This part forms the floor and rear wall of a welded bath that holds up to 5.1 L of water-glycol down to −20 °C. All pipes join the bath here. Dimensions are in mm from the middle of the floor's upper face, y to the rear.
- A folded 304 wall closes front and sides. It is 152.4 wide outside, stands on the floor to z 238.8, and its rear edges end at y 75, their lower corners rounded 1.2 to lie in this part's bend. A flat rim lies on top at z 238.8.
- Spigots of 10 diameter enter the rear at (x, z): outlet (30, 16.4), return (−30, 71.4), spill (0, 201.4), probe (4, 46.4).
- The cooling coil's 8 mm tails leave the rear at (68.5, 46.4) and (−68.5, 172.4).
- A drain boss, 12 across, passes through the floor at x −58, y −27.
- Four studs welded under the floor, on a square of 96, carry the bath.
- Quantity: 1,500 a year.

Every pipe joint is a possible leak, so I put all of them on one piece. All but the coil's two tails can be welded and inspected before the bath is closed. Floor and rear wall are a single L, folded from 1.2 mm 304. The fold replaces a weld along the lower rear edge, close to the outlet.

The piece is 152.4 wide, level with the outside of the other wall. The remaining seams run along open outside edges, where a TIG torch reaches them.

The laser cuts each hole 0.2 mm over its spigot or tube: 10.2, 8.2 and 12.2. That locates the parts for welding and leaves little gap to fill. The same clearance lets the back slide over both coil tails at once.

Stainless of the wall's own grade welds without filler trouble, and passivating after welding restores its resistance to glycol.

CAD program (CadQuery, mm):

```python
"""Tank back."""

import cadquery as cq

T = 1.2  # sheet thickness; inside bend radius one thickness
HEIGHT = 536
CEILING = HEIGHT - T
TANK_Y = 5
PORT_X = 30
TANK_W = 150
TANK_H = 240
WELD_FLANGE, STOP_NUT_H = 1, 3.2  # together the gap between the cabinet's top sheet and the bath's rim
GASKET_GAP = WELD_FLANGE + STOP_NUT_H
TANK_TOP = CEILING - GASKET_GAP
TANK_Z = TANK_TOP - TANK_H
TANK_OUT = TANK_W / 2 + T
COIL_X = 68.5
COIL_TURNS = 10
COIL_PITCH = 14
COIL_TOP = 463
TUBE_D = 8
COIL_FOOT = COIL_TOP - (COIL_TURNS - 1) * COIL_PITCH
DRAIN_X = -58
DRAIN_Y = -22
BOSS_D = 12
SPIGOT_D = 10
RETURN_Z = 362
SPILL_Z = 492
PROBE_X = 4
PROBE_Z = 337
PUMP_Z = 307

PROBE_AT = (PROBE_X, PROBE_Z - TANK_Z)
OUTLET_AT = (PORT_X, PUMP_Z - TANK_Z)
TANK_STUBS = [(-PORT_X, RETURN_Z - TANK_Z), (0, SPILL_Z - TANK_Z)]
COIL_TAILS = [(COIL_X, COIL_FOOT - TANK_Z), (-COIL_X, COIL_TOP - TANK_Z)]  # inlet, outlet
DRAIN_AT = (DRAIN_X, DRAIN_Y - TANK_Y)

back = (
    cq.Workplane("YZ")
    .moveTo(-TANK_OUT, -T)
    .lineTo(TANK_OUT - 2 * T, -T)
    .tangentArcPoint((TANK_OUT, T), relative=False)
    .lineTo(TANK_OUT, TANK_H - T)
    .lineTo(TANK_OUT - T, TANK_H - T)
    .lineTo(TANK_OUT - T, T)
    .tangentArcPoint((TANK_OUT - 2 * T, 0), relative=False)
    .lineTo(-TANK_OUT, 0)
    .close()
    .extrude(TANK_OUT, both=True)
)
back = back.copyWorkplane(cq.Workplane("XY")).pushPoints([DRAIN_AT]).hole(BOSS_D + 0.2)
back = (
    back.copyWorkplane(cq.Workplane("XZ"))
    .pushPoints(TANK_STUBS + [OUTLET_AT, PROBE_AT])
    .hole(SPIGOT_D + 0.2)
)
back = back.copyWorkplane(cq.Workplane("XZ")).pushPoints(COIL_TAILS).hole(TUBE_D + 0.2)

result = back
```
